- Job: draws the lid of an outdoor machine down on its foam gasket, by hand and without tools.
- Datum: the closed lid's top face, heights upward in mm.
- A steel post, 30 across, stands through the lid. It is plain up to 23.5, then threaded M30 × 1.5 up to its top at 40.5. The closed lid rests on the post's shoulder, 44 across, at −4.
- A lifting eye with a base 39 across is screwed down onto the post's top afterwards.
- Rubber washers, 30 × 38 × 2, lie on the lid and under the eye. Each should be squeezed by 0.3 once the eye is tight.
- The gasket pushes back with up to 350 N.
- Rain must not reach the thread.
- Needed: 60 a year.

The eye lands on the post, not on this nut, so the nut's length sets how far the washers are squeezed: 40.5 − 2 × 1.7 = 37.1 mm. I make it a sleeve of 38 mm diameter, which covers the washers fully, with a collar for the hand.

Only the upper 12 mm are threaded, and all of that lies on the post's thread when the lid is closed. Below, the bore opens to 31 mm and passes the plain post with 0.5 mm all round. At 350 N the thread takes only about 1 N m to turn, but the rubber washer under the nut adds 0.5 × 350 N × 17 mm = 3 N m. These 4 N m would be 210 N on a smooth sleeve of 38 mm, too much for fingers. So it has a collar 60 mm across and 12 mm high, 5 mm below its upper end, with six finger notches 5 mm deep; at its rim 130 N are enough, and the notches keep the hand from slipping.

It is turned on the bar from 42CrMo4, its notches are milled, and it is plated with black zinc. Aluminium would be lighter, but on a steel post in the rain its thread would corrode. The ends are faced to length. For the hand, their outer edges and the collar's are broken by 0.5 mm, and the notches' corners are rounded by 2 mm.

The part in build123d (millimetres):

```python
"""Lid nut."""

from functools import cache
from build123d import *

EDGE = 0.5  # lead-in on seats, and the break on turned corners and on edges that a hand meets
BODY_HEIGHT = 188
TOP = BODY_HEIGHT / 2
LID_T = 4
GASKET_GAP = 3.5
LID_Z = TOP + GASKET_GAP
POST_D = 38
POST_TOP = 142
POST_THREAD = (30, 1.5)
LID_NUT_THREAD = 12
COLLAR_D, COLLAR_HEIGHT, COLLAR_DROP = 60, 12, 5  # the drop is from the nut's upper end
NOTCHES, NOTCH_D, NOTCH_DEPTH, NOTCH_CORNER_R = 6, 18, 5, 2  # for the fingers
LID_WASHER, LID_WASHER_SQUEEZE = (30, POST_D, 2), 0.3
LID_WASHER_GAP = LID_WASHER[2] - LID_WASHER_SQUEEZE
LID_NUT_Z = (LID_Z + LID_T + LID_WASHER_GAP, POST_TOP - LID_WASHER_GAP)


def round_corners(sketch, radii):
    """Fillets the sketch's corner nearest to each point."""
    for point, radius in radii:
        fillet(sketch.vertices().sort_by_distance((*point, 0))[0], radius)


def outline(plane, points):
    """A polygon; a third number rounds that corner."""
    with BuildSketch(plane) as shape:
        Polygon(*[p[:2] for p in points], align=None)
        round_corners(shape, [(p[:2], p[2]) for p in points if len(p) > 2])
    return shape.sketch


def section(start, outside, inside=(), edge=EDGE):
    """Half section of a round piece about z. Steps are (diameter, end); outer corners are chamfered."""
    def steps(rows):
        return [(d / 2, z) for (d, end), begin in zip(rows, [start] + [r[1] for r in rows]) for z in (begin, end)]

    sharp = steps(outside) + steps(list(inside) or [(0, outside[-1][1])])[::-1]
    points = []
    for before, here, after in zip(sharp[-1:] + sharp, sharp, sharp[1:] + sharp[:1]):
        a, b = Vector(*before) - Vector(*here), Vector(*after) - Vector(*here)
        if edge and here[0] and b.cross(a).Z > 0 and min(a.length, b.length) > 1.9 * edge:
            points += [tuple(Vector(*here) + way.normalized() * edge)[:2] for way in (a, b)]
        else:
            points.append(here)
    return outline(Plane.XZ, points)


@cache
def make_lid_nut():
    """The sleeve of the post. Turned by hand, it draws the lid down on its gasket as far as the post's shoulder.

    A rubber washer at each end keeps rain from its thread and from that shoulder; the eye squeezes the upper one.
    z = 0 lies 101.5 below the closed lid's top face.
    """
    start, end = LID_NUT_Z
    with BuildPart() as sleeve:
        with BuildSketch(Plane.XY.offset(end - COLLAR_DROP - COLLAR_HEIGHT)) as collar:
            Circle(COLLAR_D / 2)
            with PolarLocations((COLLAR_D + NOTCH_D) / 2 - NOTCH_DEPTH, NOTCHES):
                Circle(NOTCH_D / 2, mode=Mode.SUBTRACT)
            fillet(collar.vertices(), NOTCH_CORNER_R)
            Circle(POST_D / 2 - 2, mode=Mode.SUBTRACT)  # lies within the sleeve's wall, which fills it
        extrude(amount=COLLAR_HEIGHT)
        chamfer(sleeve.edges().filter_by(GeomType.CIRCLE), EDGE)
        revolve(section(start, [(POST_D, end)], [(POST_THREAD[0] + 1, end - LID_NUT_THREAD), (POST_THREAD[0], end)]), Axis.Z)
    return sleeve.part


result = make_lid_nut()
```
